- A fixed axle on which a drum of optical parts turns, in a spectrometer's vacuum chamber at 35 °C.
- Datum: the flat face that it stands on, z outward along the axis. That face has three M3 threads on a 15 mm radius, at 0°, 120° and 240°.
- A gearmotor 16 mm in diameter and 60 mm long lies inside it, from z 5 to z 65, and must be held against turning and sliding. Peak torque 0.5 Nm.
- Two ball bearings of 20 × 32 × 7 mm: z 17 to 24 and z 50 to 57. Their inner rings must slide on by hand and be preloaded along the axis. A ground distance sleeve of 20 × 23 × 26 mm lies between the inner rings, z 24 to 50.
- A 1 mm ring follows, then an M20 × 1 shaft nut from z 58 to 64.
- Room: the drum's end plate turns from z 6.7 outward, with a 38 mm hole, which the drum's spigot fills from z 7; from there the drum's bore is 32 mm as far as z 24, then 28 mm up to the second bearing.
- The drum weighs about 1 kg and hangs sideways.
- Two per instrument, 600 a year.

Motor and bearings leave a tube of 16 mm inside and 20 mm outside, with a flange at its foot. It is all round, so it is turned from bar in two chuckings. I choose stainless 304: the wall is only 2 mm and carries a fine thread, and bare stainless suits the vacuum.

The bearing length is turned to 19.99 mm, so the inner rings slide and the nut can preload them. A 23 mm shoulder ends at z 17 and takes that force on the inner ring alone. The bore is 16.04 mm, a close slip fit for the motor.

The flange is 40 mm in diameter and 6 mm thick, which keeps it 0.7 mm below the turning plate. Its three M3 heads are sunk 3 mm for the same reason. An M3 set screw at z 12 holds the motor, where the shoulder makes the wall 3.5 mm thick. The drum's 10 N at about 40 mm gives 0.4 Nm, little for this tube.

The part in CadQuery (millimetres):

```python
"""Drum axle."""

import math
import cadquery as cq

CLEAR = {2.5: 2.9, 3: 3.4, 4: 4.5, 5: 5.5, 6: 6.6, 8: 9}  # ISO 273 clearance holes
CAP_HEAD = {2.5: 4.5, 3: 5.5, 4: 7, 5: 8.5, 6: 10, 8: 13}  # ISO 4762 heads
TIGHT = 0.005


def polar(radius, angle):
    return radius * math.cos(math.radians(angle)), radius * math.sin(math.radians(angle))


DRUM_BEARINGS = [17, 50]
DRUM_MOTOR = 65
AXLE_GRUB_Z = 12
AXLE_GRUB = (*polar(1, 60), 0)


def make_drum_axle():
    """Hollow: the drum's gearmotor lies in it. The drum's bearings slide on it; its nut clamps them on a sleeve, which is picked 0.02 short and so preloads them."""
    end = DRUM_MOTOR - 0.5
    seat = 10 - TIGHT
    profile = [
        (8.02, 0.5),
        (8.02 + 0.5, 0),
        (20 - 0.5, 0),
        (20, 0.5),
        (20, 6 - 0.3),
        (20 - 0.3, 6),
        (11.5, 6),
        (11.5, DRUM_BEARINGS[0]),
        (seat, DRUM_BEARINGS[0]),
        (seat, end - 0.5),
        (seat - 0.5, end),
        (8.02, end),
    ]
    return (
        cq.Workplane("XZ")
        .polyline(profile)
        .close()
        .revolve(360, (0, 0, 0), (0, 1, 0))
        # screws through the flange
        .copyWorkplane(cq.Workplane("XY", origin=(0, 0, 6)))
        .polarArray(15, 0, 360, 3)
        .cboreHole(CLEAR[3], CAP_HEAD[3] + 1, 3)
        # grub screw through one wall
        .copyWorkplane(cq.Workplane(cq.Plane(origin=(*polar(11.5, 60), AXLE_GRUB_Z), normal=AXLE_GRUB)))
        .pushPoints([(0, 0)])
        .hole(3, 5)
    )


result = make_drum_axle()
```
